Inside a milling spindle's shaft, springs pull a drawbar rearward to clamp the tool. This part sits near the drawbar's front end. It guides the drawbar, seals it, and stops it when no tool is there. Distances run forward from the step in the shaft where the drawbar stops.

- Shaft: 16 mm bore from 0 to 15 mm, opening to 21 mm ahead; 12.5 mm bore behind the step.
- Drawbar: M8 × 1 thread, ending 2 mm ahead of a 12.15 mm shoulder. The shoulder is level with the step at the stop.
- Another part on the same thread begins at 16 mm.
- Stroke: 7 mm forward. The seal must stay in the 16 mm bore throughout.
- In front, the part moves inside a spring of 17 mm inner diameter.
- Stop load: 2.0 kN.
- Keep coolant and graphite dust out of the spring room behind.
- 1 million strokes; 600 a year.

One flat rear face does two jobs: it tightens against the drawbar's shoulder and lands on the shaft's step. The stop position therefore depends on a single face, which is turned in the same chucking as the thread.

The outside is 15.94 mm, 0.06 mm smaller than the bore, so it guides the bar and still slides. At 14 mm long it stays 2 mm short of the next part on the thread.

The O-ring groove is centred 4 mm from the rear face. After the 7 mm stroke the ring stands 11 mm ahead of the step, still inside the 16 mm bore. The groove's 12.7 mm root leaves the cord 1.65 mm of room.

That leaves a 2.7 mm rim behind the groove, and the rim takes the stop load: 2,000 / (π × 12.7 × 2.7) = 19 MPa in shear, which is low for 42CrMo4. Two flats at the front, 13 mm across, take a spanner.

The groove's depth suits a ring that slides. This one slides 14 km in 1 million strokes and should be squeezed by 10 to 20%, or it wears early. It is a 12 × 2 mm ring: stretched over the root, the cord thins to about 1.95 mm, and 1.65 mm of room squeezes it by about 15%. A 13 mm root would squeeze a 2 mm cord to 1.5 mm, or by 25%, which suits a ring that stands still.

The part in build123d (millimetres):

```python
"""Stop collar. Guides and seals the drawbar's front end, and stops it when there is no holder.
z runs rearward from the collar's front face, which stands 14 ahead of the shaft's step at the stop.
STOP_COLLAR_AT and STOP_AT are distances behind the shaft's front face."""

from build123d import *


def spaced(count, first=0):
    return [first + 360 * k / count for k in range(count)]


def polar(circle, angle, z):
    return Rot(Z=angle) * Pos(circle / 2, 0, z)


M8 = (8, 1)
EDGE = 0.3
ROOT_R = 0.6
GROOVE_W = {1.5: 2, 2: 2.65, 2.5: 3.15}  # by the O-ring's cord
SEAL_BORE = 16
STOP_COLLAR_AT = 71
STOP_AT = 85
STOP_SEAL = 10
GUIDE_PLAY = 0.06
STOP_COLLAR_L = STOP_AT - STOP_COLLAR_AT
COLLAR_FLATS = (6.5, spaced(2), 0, 4)  # reach, angles, start, end


def turned(start, outside, bore=(), edge=EDGE, roots=()):
    """Revolves a section, chamfers its square edges and rounds its roots (diameter, z).
    A step is (diameter, end[, chamfer]); two diameters: a cone."""
    sides = []
    for steps in (outside, bore or [(0, outside[-1][1], 0)]):
        z, side = start, {}
        for d, end, *size in steps:
            for diameter, level in zip(d if isinstance(d, tuple) else (d, d), (z, end)):
                side[diameter / 2, level] = size[0] if size else edge
            z = end
        sides.append(list(side.items()))
    corners = sides[0] + sides[1][::-1]
    points = [Vector(point) for point, _ in corners]
    with BuildSketch(Plane.XZ) as section:
        Polygon(*points, align=None)
        for k, (_, size) in enumerate(corners):
            before, after = points[k] - points[k - 1], points[(k + 1) % len(points)] - points[k]
            if size and before.normalized().cross(after.normalized()).Z > 0.99:
                chamfer(section.vertices().sort_by_distance(points[k])[0], size)
        for d, z in roots:
            fillet(section.vertices().sort_by_distance((d / 2, z))[0], ROOT_R)
    revolve(section.sketch, Axis.Z)


def ring(inner, outer, start, end, mode=Mode.ADD):
    with BuildSketch(Plane.XY.offset(start)) as section:
        Circle(outer / 2)
        if inner:
            Circle(inner / 2, mode=Mode.SUBTRACT)
    extrude(section.sketch, end - start, mode=mode)


def groove(face_d, root_d, start, end):
    ring(*sorted((face_d, root_d)), start, end, Mode.SUBTRACT)


def seal_groove(face_d, root_d, middle, cord):
    groove(face_d, root_d, middle - GROOVE_W[cord] / 2, middle + GROOVE_W[cord] / 2)


def milled(reach, angles, start, end):
    with Locations(*[polar(2 * reach, angle, start) for angle in angles]):
        Box(reach, 3 * reach, end - start,
            align=(Align.MIN, Align.CENTER, Align.MIN), mode=Mode.SUBTRACT)


with BuildPart() as part:
    turned(0, [(SEAL_BORE - GUIDE_PLAY, STOP_COLLAR_L)], [(M8[0], STOP_COLLAR_L, 0)])
    seal_groove(SEAL_BORE, SEAL_BORE - 3.3, STOP_SEAL, 2)  # squeezes the sliding 12 x 2 ring by 15%
    milled(*COLLAR_FLATS)

result = part.part
```
